Closes the rod end of a 50 mm air cylinder, and guides and seals the rod. Depths run inward from the body's front face.
- Body: 53 mm mouth to 7.65 mm deep, a cone at 30° to the axis, then a 52 mm seat to 12.5 mm. A DIN 472 53 x 2 ring sits in a groove from 4.5 to 6.65 mm; its lugs reach in to 42 mm diameter.
- An air hole, 4.5 mm wide, enters at 13.5 mm and must stay open.
- To be carried: a rod bush 20 x 23 x 8 mm; a rod seal of 26 x 4 mm with a wiper 1.2 mm long; an O-ring of 49 mm bore and 1.5 mm cord.
- The piston's stop ring lands at 14.5 mm, between 24.4 and 37.7 mm diameter, with 7.2 kN.
- A moving plate comes to 2 mm in front of the body.
- 10 bar, -20 to +80 °C; 3,000 a year.

Everything here is round, so the cap is turned from 6061-T6 and anodised. The flange, bush seat and both seal grooves are cut in one chucking, which keeps the rod's bearing true to the body.

It is 14.5 mm long and ends flush with the body, clear of the moving plate. A 52.8 mm collar stops on the body's cone, and the retaining ring holds its outer side against the 7.2 kN. The 34 mm boss leaves room for ring pliers beside the lugs.

The flange is 51.9 mm. Its groove of 49.7 mm squeezes the O-ring's cord by 23%. Behind the flange the nose narrows to 44 mm, so that air from the hole runs round it, while its flat end still covers the whole landing area.

Inside, the seal groove lies in front and the bush behind, with a 1 mm land of 20.6 mm bore between them. The bush is pressed in from the piston's side.

The part in CadQuery (millimetres):

```python
"""Front cap."""

import math
import cadquery as cq

LEAD_IN = 0.5
EDGE_BREAK = 0.3
CAP_SEAT_D, CAP_MOUTH_D = 52, 53  # the wider mouth lets the cap's O-ring pass the ring groove untouched
COLLAR_LENGTH, CAP_STOP_ANGLE = 1, 30  # one cone from mouth to seat leads the O-ring in and stops the cap's collar
RING_GROOVE_WIDTH = 2.15
RING_MARGIN = 4.5  # the standard's edge margin, three times the groove's depth
RING_GROOVE_END = RING_MARGIN + RING_GROOVE_WIDTH
CAP_MOUTH_DEPTH = RING_GROOVE_END + COLLAR_LENGTH
CAP_PLAY = 0.1
CAP_D, COLLAR_D = CAP_SEAT_D - CAP_PLAY, CAP_MOUTH_D - 2 * CAP_PLAY
CAP_BOSS_D, CAP_NOSE_D = 34, 44  # air runs round the nose
FRONT_CAP_LENGTH = 14.5
CAP_GROOVE_D, CAP_GROOVE_WIDTH = 49.7, 2.1  # squeezes the cord by 23%
CAP_OUTER_LAND, CAP_INNER_LAND = 2.25, 1  # the outer land bears on the ring
CAP_GROOVE_MIDDLE = RING_GROOVE_END + CAP_OUTER_LAND + CAP_GROOVE_WIDTH / 2
CAP_FLANGE_END = CAP_GROOVE_MIDDLE + CAP_GROOVE_WIDTH / 2 + CAP_INNER_LAND
ROD_BUSH_D, ROD_BUSH_LENGTH = 23, 8
ROD_CLEAR_D = 20.6
ROD_SEAL_D, ROD_SEAL_WIDTH, ROD_SEAL_MOUTH_D, ROD_SEAL_MOUTH = 26, 4.3, 23, 1.2


def tan(degrees):
    return math.tan(math.radians(degrees))


def revolved(*corners):
    """A round piece or hole about z, its half section through corners given as (diameter, z)."""
    section = cq.Workplane("XZ").polyline([(d / 2, z) for d, z in corners]).close()
    return section.revolve(360, (0, 0, 0), (0, 1, 0))


def rims(part, d, *heights):
    """The round edges of diameter d at the given heights of a piece whose axis is z."""
    circles = part.edges("%CIRCLE").vals()
    return [e for e in circles if math.isclose(2 * e.radius(), d) and any(abs(e.Center().z - z) < 1e-6 for z in heights)]


def cap_stop(d):
    """The corner of diameter d on the cone where a cap's collar meets the housing."""
    return d, CAP_MOUTH_DEPTH + (CAP_MOUTH_D - d) / 2 / tan(CAP_STOP_ANGLE)


def cap_body(length):
    """The cap before it is bored: boss, collar, flange with its O-ring groove, and nose. The outer face lies on z = 0, the nose looks up."""
    groove_start, groove_end = CAP_GROOVE_MIDDLE - CAP_GROOVE_WIDTH / 2, CAP_GROOVE_MIDDLE + CAP_GROOVE_WIDTH / 2
    body = revolved(
        (0, 0), (CAP_BOSS_D, 0), (CAP_BOSS_D, RING_GROOVE_END), (COLLAR_D, RING_GROOVE_END), cap_stop(COLLAR_D), cap_stop(CAP_D),
        (CAP_D, groove_start), (CAP_GROOVE_D, groove_start), (CAP_GROOVE_D, groove_end), (CAP_D, groove_end),
        (CAP_D, CAP_FLANGE_END), (CAP_NOSE_D, CAP_FLANGE_END), (CAP_NOSE_D, length), (0, length))
    body = body.newObject(rims(body, CAP_BOSS_D, 0) + rims(body, CAP_NOSE_D, length)).chamfer(LEAD_IN)
    return body.newObject(rims(body, CAP_D, CAP_FLANGE_END) + rims(body, COLLAR_D, RING_GROOVE_END)).chamfer(EDGE_BREAK)


body = cap_body(FRONT_CAP_LENGTH)
groove_end, bush_start = ROD_SEAL_MOUTH + ROD_SEAL_WIDTH, FRONT_CAP_LENGTH - ROD_BUSH_LENGTH
bore = revolved(
    (0, 0), (ROD_SEAL_MOUTH_D, 0), (ROD_SEAL_MOUTH_D, ROD_SEAL_MOUTH), (ROD_SEAL_D, ROD_SEAL_MOUTH), (ROD_SEAL_D, groove_end),
    (ROD_CLEAR_D, groove_end), (ROD_CLEAR_D, bush_start), (ROD_BUSH_D, bush_start), (ROD_BUSH_D, FRONT_CAP_LENGTH), (0, FRONT_CAP_LENGTH))
cap = body.cut(bore)
cap = cap.newObject(rims(cap, ROD_SEAL_MOUTH_D, 0) + rims(cap, ROD_BUSH_D, FRONT_CAP_LENGTH)).chamfer(LEAD_IN)

result = cap
```
